- Holds two screened leads in a duct under a moving carriage, so that they neither chafe nor pull on their plugs.
- Duct: 15 mm wide, 7 mm deep, open downward.
- From the duct's middle, a 4.8 mm lead runs 1 mm to one side and a 3 mm lead 4.6 mm to the other. Both lie against the duct's roof.
- M2.5 threads in the face beside the duct, 10.5 mm each side of its middle.
- A fixed rail passes 6 mm below that face.
- The carriage accelerates at about 20 m/s².
- At one of the two places only the thinner lead is present.
- 1,000 a year, indoors.

Two leads of different thickness must be gripped by one screwed-on piece. A flat strap would touch neither, as the duct is deeper than both, so the clamp has a tongue that reaches 6.4 mm up into the duct, with a groove for each lead.

Each groove's floor lies 0.9 of the lead's diameter below the roof. Both jackets are thus squeezed by a tenth, whatever their size. The grooves are separate, so the clamp also works with one lead missing.

The tongue is 14.4 mm wide, leaving 0.3 mm each side. The plate below is 26 × 8 × 2 mm; with 1.4 mm screw heads it still clears the rail by 2.6 mm.

I print it in PA12 powder. A thousand small pieces do not justify a mould, and nylon is kind to cable jackets.

The part in CadQuery (millimetres):

```python
"""Cable clamp. Its tongue stands up into the duct and presses each lead against the roof."""

import cadquery as cq

CLEARANCE = {2.5: 2.9, 3: 3.4, 4: 4.5, 5: 5.5}
SEAT_Z = 16  # rail seats
TRACK_Z = 10
BLOCK_H = 16
MAGNET_T = 3
SEGMENT_T = 3.8
MAGNET_SEAT_DEEP = 0.4
FOIL_T = 0.2
AIR_GAP = 0.8
TOOTH_H = 13.6
YOKE_H = 8
DUCT_X, DUCT_W = 80, 15  # cable duct across the underside
MOTOR_CABLE, ENCODER_CABLE = (79, 4.8), (84.6, 3)  # x in the duct, diameter; both are screened
CLAMP_L, CLAMP_W, CLAMP_T, CLAMP_TONGUE = 26, 8, 2, 6.4
CLAMP_PITCH = 21
CLAMP_SQUEEZE = 0.1
PAD_Z = SEAT_Z + BLOCK_H
SEGMENT_Z = TRACK_Z + SEGMENT_T
MAGNET_Z = SEGMENT_Z - MAGNET_SEAT_DEEP
TOOTH_Z = MAGNET_Z + MAGNET_T + FOIL_T + AIR_GAP
YOKE_Z = TOOTH_Z + TOOTH_H
ROOF_Z = YOKE_Z + YOKE_H

clamp = (
    cq.Workplane("XY")
    .rect(CLAMP_L, CLAMP_W)
    .extrude(-CLAMP_T)
    .edges("|Z")
    .fillet(1)
    .faces(">Z")
    .workplane()
    .rarray(CLAMP_PITCH, 1, 2, 1)
    .hole(CLEARANCE[2.5])
)

tongue = (
    cq.Workplane("XZ")
    .rect(DUCT_W - 0.6, CLAMP_TONGUE, centered=(True, False))
    .extrude(CLAMP_W / 2, both=True)
)
for x, d in (MOTOR_CABLE, ENCODER_CABLE):
    tongue = tongue.cut(
        cq.Workplane("XZ")
        .center(x - DUCT_X, ROOF_Z - PAD_Z + CLAMP_SQUEEZE * d)
        .slot2D(2 * d, d, 90)
        .extrude(CLAMP_W, both=True)
    )

result = clamp.union(tongue)
```
